Design the holder that joins a small video camera to its tilt motor on our rescue drone. Quantity: 20 a year.

Datum: the camera's centre, which lies on the tilt axis (x); the lens points to -y and z is up.
- Camera: 19 x 19 mm, 18 mm long, 14 g, the lens reaching to y -36. Two M2 threads in its back face, y 9, at x ±6.
- Tilt motor: 24 mm across, 10 mm long. Its turning face is at x -13.7, with three M2 threads on a 14 mm circle, 4.5 mm deep.
- Behind the motor, from x -23.7 to -26.7, a fixed post carries two stop lugs that reach out to a radius of 15.6 mm. They expect a finger 3 mm wide, 15 degrees ahead of upright when the camera is level.
- Stay within 14.5 mm of the tilt axis at the back and below; the pan motor's screws are there.

The motor gives 0.006 N m continuously, so keep the holder light.

The camera is held only at its back and driven from one side, so the holder is an L: a side plate on the motor and a back plate behind the camera. It is sintered in PA12 upright, with the layers along both legs.

The side plate fills the room between motor and camera: 4 mm thick, with 0.2 mm left to the camera. Screw heads would foul the camera, so they sink into 2.2 mm counterbores. A 5 mm screw then reaches 3.2 mm into the motor.

The back plate is 2.5 mm thick and 16 mm high. Its corners swing at 14.0 mm, inside the 14.5 mm allowed.

A finger reaches back over the motor, 0.6 mm clear of it, and overlaps the post's lugs by 2.5 mm.

With the camera's weight about 10 mm ahead of the axis, holding it takes 0.0014 N m, a quarter of what the motor gives.

The part in build123d (millimetres):

```python
"""Camera cradle."""

import math
from build123d import *

M2_CLEAR = 2.4
GIMBAL_D = 24
GIMBAL_H = 10
GIMBAL_PCD = 14
YOKE_T = 2.5
CRADLE_T = 4
CAMERA = 19
CAMERA_L = 18
CAMERA_HOLES = 12
CRADLE_X = CAMERA / 2 + 0.2 + CRADLE_T
LUG_W = 3
TILT_LUG_R = (12.6, 15.6)
TILT_LUG_ANGLE = 105
SIDES = (1, -1)


def polar(radius, degrees):
    return radius * math.cos(math.radians(degrees)), radius * math.sin(math.radians(degrees))


def facing(point, way):
    """A place whose z axis points along way."""
    return Plane(origin=point, z_dir=way).location


def span(x, y, z):
    """A box between the given bounds."""
    return Solid.make_box(*(abs(b - a) for a, b in (x, y, z)), Plane((min(x), min(y), min(z))))


def bore(point, way, d, deep):
    """A cylinder that runs from point along way."""
    return Solid.make_cylinder(d / 2, deep, Plane(origin=point, z_dir=way))


GIMBAL_SCREWS = [polar(GIMBAL_PCD / 2, 120 * k) for k in range(3)]


def stop_lug(angle, side, radii, heights):
    """A lug about the z axis that stands at angle (side 0), or the one that it meets there when it turns toward side."""
    return Rot(0, 0, angle) * span(radii, ((side - 0.5) * LUG_W, (side + 0.5) * LUG_W), heights)


back = CAMERA_L / 2
with BuildPart() as cradle:
    with BuildSketch(Plane.YZ.offset(-CRADLE_X)):
        Circle(GIMBAL_D / 2)
        Rectangle(back + YOKE_T, CAMERA - 3, align=(Align.MIN, Align.CENTER))
    extrude(amount=CRADLE_T)
    for radii, heights in (((0, TILT_LUG_R[1]), (0, CRADLE_T)), (TILT_LUG_R, (-GIMBAL_H - YOKE_T, 0))):  # reaches over the motor to the post's stop lugs
        add(Plane.YZ.offset(-CRADLE_X) * stop_lug(TILT_LUG_ANGLE, 0, radii, heights))
    add(span((-CRADLE_X, CAMERA / 2), (back, back + YOKE_T), (-CAMERA / 2 + 1.5, CAMERA / 2 - 1.5)))
    with Locations(*[facing((CRADLE_T - CRADLE_X, -y, z), (1, 0, 0)) for y, z in GIMBAL_SCREWS]):
        CounterBoreHole(M2_CLEAR / 2, 2.2, CRADLE_T - 1.8, CRADLE_T)
    add([bore((s * CAMERA_HOLES / 2, back, 0), (0, 1, 0), M2_CLEAR, YOKE_T) for s in SIDES], mode=Mode.SUBTRACT)

result = cradle.part
```
